A depth camera looks forward through a low window at the front of a warehouse robot. It has to hang from the electronics tray above it and hold its aim while the robot crosses floor joints.

Requirements, in mm from the middle of the tray's fixing line, on the tray's underside:
- Tray: two M4 threads, 39 to either side, reached from below.
- Camera: 82 wide, 20 high, 15 deep, 60 g. Its flat back stands upright, 17 ahead of the fixing line, with its centre 47 below the tray.
- Camera fixings: two M3 threads in its back, 22 to either side of its centre, reached from behind.
- The camera's lead leaves at its right end, seen from behind, and must stay free.
- Dry, indoors, 5 to 40 °C.
- 300 a year.

The two mounting faces are at right angles, so one bend in a sheet joins them. The hanger is laser-cut from 2 mm 5052-H32 and bent to an inside radius of 2 mm.

Aim matters more than strength with only 60 g to carry. The upright leaf is 56 mm wide and reaches 47 mm down to the camera's centre. Its stiffness is 3 × 70 000 × 37 / 47³ = 75 N/mm. The upper leaf's bending about halves that, which puts the frequency with the camera near 125 Hz.

The upper leaf widens to 90 mm to reach the tray's threads, then narrows to 56 mm at the bend. The upright leaf keeps that width and ends 8 mm below the camera's centre, so both ends of the camera, and its lead, stay free. Plain clearance holes of 4.5 and 3.4 mm leave a little room to set the aim before tightening.

The model, in CadQuery:

```python
"""Camera hanger, placed as in the robot: x to the right, y forward, z up from the floor.
The middle of the tray's fixing line, on the tray's underside, is at (0, 255, 124)."""

import cadquery as cq

WINDOW_Z = 77
TRAY_Z = 124
CAMERA_Y = 272
CAMERA_SCREW = 22
HANGER_SCREW = (39, 255)
SHEET_T = 2
CLEAR = {3: 3.4, 4: 4.5, 5: 5.5, 6: 6.6, 8: 9}
SIDES = (1, -1)
HANGER_SCREWS = [(s * HANGER_SCREW[0], HANGER_SCREW[1]) for s in SIDES]

half, front, start, y = CAMERA_SCREW + 6, CAMERA_Y - 2 * SHEET_T, TRAY_Z - 2 * SHEET_T, HANGER_SCREW[1]

# The bent strip: top, quarter bend and web
strip = (
    cq.Workplane("YZ")
    .moveTo(y, TRAY_Z)
    .lineTo(front, TRAY_Z)
    .tangentArcPoint((2 * SHEET_T, -2 * SHEET_T))
    .lineTo(CAMERA_Y, WINDOW_Z - 8)
    .lineTo(CAMERA_Y - SHEET_T, WINDOW_Z - 8)
    .lineTo(CAMERA_Y - SHEET_T, start)
    .tangentArcPoint((-SHEET_T, SHEET_T))
    .lineTo(y, TRAY_Z - SHEET_T)
    .close()
    .extrude(half, both=True)
    .edges("|Y and <Z")
    .fillet(3)
)

# The wide part of the top, with the screws to the tray
ears = (
    cq.Workplane("XY", origin=(0, y - 8, TRAY_Z - SHEET_T))
    .box(2 * (HANGER_SCREW[0] + 6), 15, SHEET_T, centered=(True, False, False))
    .edges("|Z")
    .fillet(3)
)

result = (
    strip.union(ears)
    .edges("|Z")
    .edges(cq.selectors.BoxSelector((-half - 1, y + 6, TRAY_Z - SHEET_T), (half + 1, y + 8, TRAY_Z)))
    .fillet(2)
    .copyWorkplane(cq.Workplane("XY", origin=(0, 0, TRAY_Z)))
    .pushPoints(HANGER_SCREWS)
    .hole(CLEAR[4])
    .copyWorkplane(cq.Workplane("XZ", origin=(0, CAMERA_Y - SHEET_T, 0)))
    .pushPoints([(s * CAMERA_SCREW, WINDOW_Z) for s in SIDES])
    .hole(CLEAR[3])
)
```
